The lifting screw of a small stacker hangs from bearings at its top. Its lower end needs steadying at up to 600 rpm, and no more: this part must take no thrust.

- Bearing on the screw's end: 6003, 35 mm across, 10 mm wide, its lower face 2 mm above the deck.
- The screw grows and settles, so the bearing must float 2 mm up and down.
- The deck has two M6 threads, 38 mm either side of the screw's axis. Washers are 17 mm across and 3 mm thick.
- The welded frame may be out of line: allow 1.5 mm of setting in every direction.
- Room: 36 mm from the axis to the wall in front, 32 mm behind. The lifting nut, 62 mm across, comes down to 22 mm above the deck, its two screw heads, 10 mm across and 25.5 mm off the axis at 45° to the line of the deck's threads, to 16 mm.
- Dry, indoors, 300 a year.

Side load is small and thrust is absent, so a plain aluminium block does the job. I mill it from 6061-T6, 46 × 98 × 14 mm, with one bore and two holes made from the same side.

The bore is 35.02 mm, which lets the bearing's outer ring slide, and it runs straight through with no shoulder. The 14 mm height is the 10 mm bearing plus 2 mm of float at each end. A 0.5 mm chamfer at the top leads the bearing in as the screw is lowered.

The screw holes are 9 mm for M6, which gives 1.5 mm of setting all round; the 17 mm washers still cover them. Once the screw runs true, the two screws clamp the block to the deck.

At 46 mm deep, the block leaves 13 mm to the wall in front and 9 mm behind. Its top stays 2 mm under the nut's screw heads at their lowest. The clamping screws stand higher, 14 + 3 + 6 = 23 mm above the deck, but beside the nut: their heads clear its edge by 38 − 5 − 31 = 2 mm, and by 0.5 mm if the frame is the full 1.5 mm out of line. The nut's own screw heads pass the washers with over 10 mm to spare.

CAD program (build123d, mm):

```python
"""Foot housing. The 6003 bearing that steadies the screw's foot floats 2 mm each way in it.
The origin is on the screw's axis, in the block's top face; the deck is at z = -14."""

from build123d import *

def outline(points, radii=0):
    """A closed polygon as a face; radii rounds all corners, or those of a dict {index: radius}."""
    face = Face(Wire.make_polygon(points))
    for k, r in (radii.items() if isinstance(radii, dict) else [(k, radii) for k in range(len(points)) if radii]):
        face = face.fillet_2d(r, [face.vertices().sort_by_distance(points[k])[0]])
    return face if face.normal_at().Z > 0 else -face


FOOT_BLOCK, FOOT_SCREW_Y = (46, 98, 14), 38
FOOT_SEAT = 35.02
SETTING = 1.5  # the housing shifts so far each way under its washers
DOWN = (Align.CENTER, Align.CENTER, Align.MAX)
SIDES = (-1, 1)


def on(points, z):
    """Places at a height, facing up."""
    return [Pos(x, y, z) for x, y in points]


def drill(places, d, depth):
    with Locations(*places):
        Cylinder(d / 2, depth, align=DOWN, mode=Mode.SUBTRACT)


def section(points):
    """A lathe section from (diameter, z) points."""
    return Plane.XZ * outline([(d / 2, z) for d, z in points])


with BuildPart() as housing:
    with BuildSketch():
        RectangleRounded(*FOOT_BLOCK[:2], 10)
    extrude(amount=-FOOT_BLOCK[2])
    revolve(section([(0, 0), (FOOT_SEAT + 1, 0), (FOOT_SEAT, -0.5), (FOOT_SEAT, -FOOT_BLOCK[2]), (0, -FOOT_BLOCK[2])]), Axis.Z, mode=Mode.SUBTRACT)
    drill(on([(0, s * FOOT_SCREW_Y) for s in SIDES], 0), 6 + 2 * SETTING, FOOT_BLOCK[2])

result = housing.part
```
